We want a rover's drive battery to come out together with the cover that closes its opening. Design that cover.

Take the opening's centre as datum, x across and y up. The opening is 176 × 96 mm in a thin wall, which has M4 threads at (±96, ±56) and (0, ±56). Soft foam goes between wall and cover, with a 1 mm hard ring at each screw.

On the inner face sits the battery, 140 × 48 × 40 mm and 0.5 kg, its length along x. Two straps hold it, with M4 screws driven from the battery's side at (±48, ±36.75). Two end posts on M5 screws stand at (±77.25, 0); those screws come from outside.

The cover must stay flat enough between its screws to keep sand and splashes out, on a vehicle that jolts. Five a year, opened at every battery change.

The cover is both a lid and the battery's carrier, so stiffness sets its thickness. I use 3 mm 5052-H32: eight times as stiff as 1.5 mm sheet, which matters because the side screws are 112 mm apart and the foam pushes back between them.

At 208 × 128 mm it laps the opening by 16 mm all round. The six screws run down the middle of that land, with foam on both sides of each. Corners are rounded to 6 mm for the hands that remove it.

The strap screws are driven from the battery's side, so their M4 threads must be in the cover. They are nuts pressed into four 5.4 mm holes. The end posts' M5 screws pass through 5.5 mm holes. The plate is flat with plain round holes, so a laser makes it complete, and it is then anodised.

CAD program (CadQuery, mm):

```python
"""Battery hatch."""

import cadquery as cq

CLEAR = {2.5: 2.9, 3: 3.4, 4: 4.5, 5: 5.5, 6: 6.6}
PANEL_T = 1.5
HATCH_T = 3
DRIVE_PACK = (48, 140, 40)  # width, length, height
STRAP_FOOT = 18
STRAP_PITCH = 96
STRAP_PLAY = 0.5
PACK_STOP_D = 14
HATCH = (208, 128)
HATCH_SCREWS = (192, 112)
CLINCH_HOLE = 5.4

PACK_STOPS = DRIVE_PACK[1] + STRAP_PLAY + PACK_STOP_D
HATCH_NUTS = (STRAP_PITCH, DRIVE_PACK[0] + STRAP_PLAY + 2 * PANEL_T + STRAP_FOOT + 4)

result = (
    cq.Workplane("XY")
    .box(*HATCH, HATCH_T, centered=(True, True, False))
    .edges("|Z")
    .fillet(6)
    .faces(">Z")
    .workplane(origin=(0, 0, HATCH_T))
    .tag("top")
    .rarray(*HATCH_SCREWS, 2, 2)
    .hole(CLEAR[4])
    .workplaneFromTagged("top")
    .pushPoints([(0, -HATCH_SCREWS[1] / 2), (0, HATCH_SCREWS[1] / 2)])
    .hole(CLEAR[4])
    .workplaneFromTagged("top")
    .pushPoints([(-PACK_STOPS / 2, 0), (PACK_STOPS / 2, 0)])
    .hole(CLEAR[5])
    .workplaneFromTagged("top")
    .rarray(*HATCH_NUTS, 2, 2)
    .hole(CLINCH_HOLE)
)
```
